A two-stage mast lifts 2,000 kg. This is one of the two uprights of its moving stage: the fork carriage rolls in it, and it rolls in the fixed mast. Heights are from its lower end.

- Carriage rollers, 89.2 mm in diameter and 32 mm wide, run in it from the inner side. Two are in it at once, 540 mm apart, pressing in opposite directions with 15 kN each.
- Their centres travel from 55 to 1,350 mm.
- On the outer side it carries two rollers of its own, on axles with 25 mm spigots at 55 and 850 mm.
- A stop for the carriage goes in at the top after the carriage is fitted. It has two M12 screws, 44 mm apart, and may bear 24 kN.
- Cross ties join the front face at about 670 and 1,270 mm.
- Sideways there is 70 mm between the fixed mast and the carriage.
- Greased running faces, indoors. 400 a year.

Rollers that press both ways want two facing tracks, which is a channel. Rolled S355 mast channel, 120 x 60 mm with 15 mm walls, has 90 mm between its flanges. The rollers run there with 0.8 mm of play, with no machining of the tracks. Its 60 mm width leaves 10 mm of the side room for running gaps.

The rollers' couple is 15 kN x 540 mm = 8.1 kN m. On a section modulus of 98,400 mm³ that is 82 MPa.

The length is 1,440 mm. The upper roller's top reaches 1,395 mm, and the rest takes a 30 mm high stop with 15 mm to spare.

The bar is sawn and drilled through the web only, where bending stress is least. Two 25 mm holes locate the axles for welding. Two M12 threads, 15 mm below the top, hold the stop, which can therefore be taken out to free the carriage.

The part in build123d (millimetres):

```python
"""Inner rail."""

from build123d import *

UP = (0, 0, 1)
LEFT = (0, 1, 0)
RAIL_D = 120
RAIL_W = 60
RAIL_T = 15
STAGE_L = 1440
STAGE_STUBS = (55, 850)
STOP_H = 30
STOP_HOLES = (-22, 22)
STUB_SPIGOT = 25


def seat(at, way=UP):
    """A place whose z axis points along way."""
    return Location(Plane(origin=at, z_dir=way))


def rods(d, starts, way, length, mode=Mode.ADD):
    with Locations(*[seat(start, way) for start in starts]):
        Cylinder(d / 2, length, align=(Align.CENTER, Align.CENTER, Align.MIN), mode=mode)


def bores(d, starts, way, depth):
    rods(d, starts, way, depth, Mode.SUBTRACT)


def outline(corners, plane=Plane.XY):
    """A polygon; a corner with a third number is rounded to that radius."""
    with BuildSketch(plane) as sketch:
        Polygon(*[corner[:2] for corner in corners], align=None)
        for corner in corners:
            if len(corner) > 2:
                fillet(sketch.vertices().sort_by_distance((*corner[:2], 0))[0], corner[2])
    return sketch.sketch


def slab(corners, thick, plane=Plane.XY, mode=Mode.ADD):
    extrude(outline(corners, plane), amount=thick, dir=plane.z_dir, mode=mode)


def sideways(spots, y=0):
    return [(x, y, z) for x, z in spots]


def channel(length):
    slab([(-RAIL_D / 2, 0), (RAIL_D / 2, 0), (RAIL_D / 2, RAIL_W), (RAIL_D / 2 - RAIL_T, RAIL_W), (RAIL_D / 2 - RAIL_T, RAIL_T),
          (RAIL_T - RAIL_D / 2, RAIL_T), (RAIL_T - RAIL_D / 2, RAIL_W), (-RAIL_D / 2, RAIL_W)], length)


STOP_SPOTS = [(x, STAGE_L - STOP_H / 2) for x in STOP_HOLES]

with BuildPart() as rail:
    channel(STAGE_L)
    bores(STUB_SPIGOT, [(0, 0, z) for z in STAGE_STUBS], LEFT, RAIL_T)
    bores(12, sideways(STOP_SPOTS), LEFT, RAIL_T)

result = rail.part
```
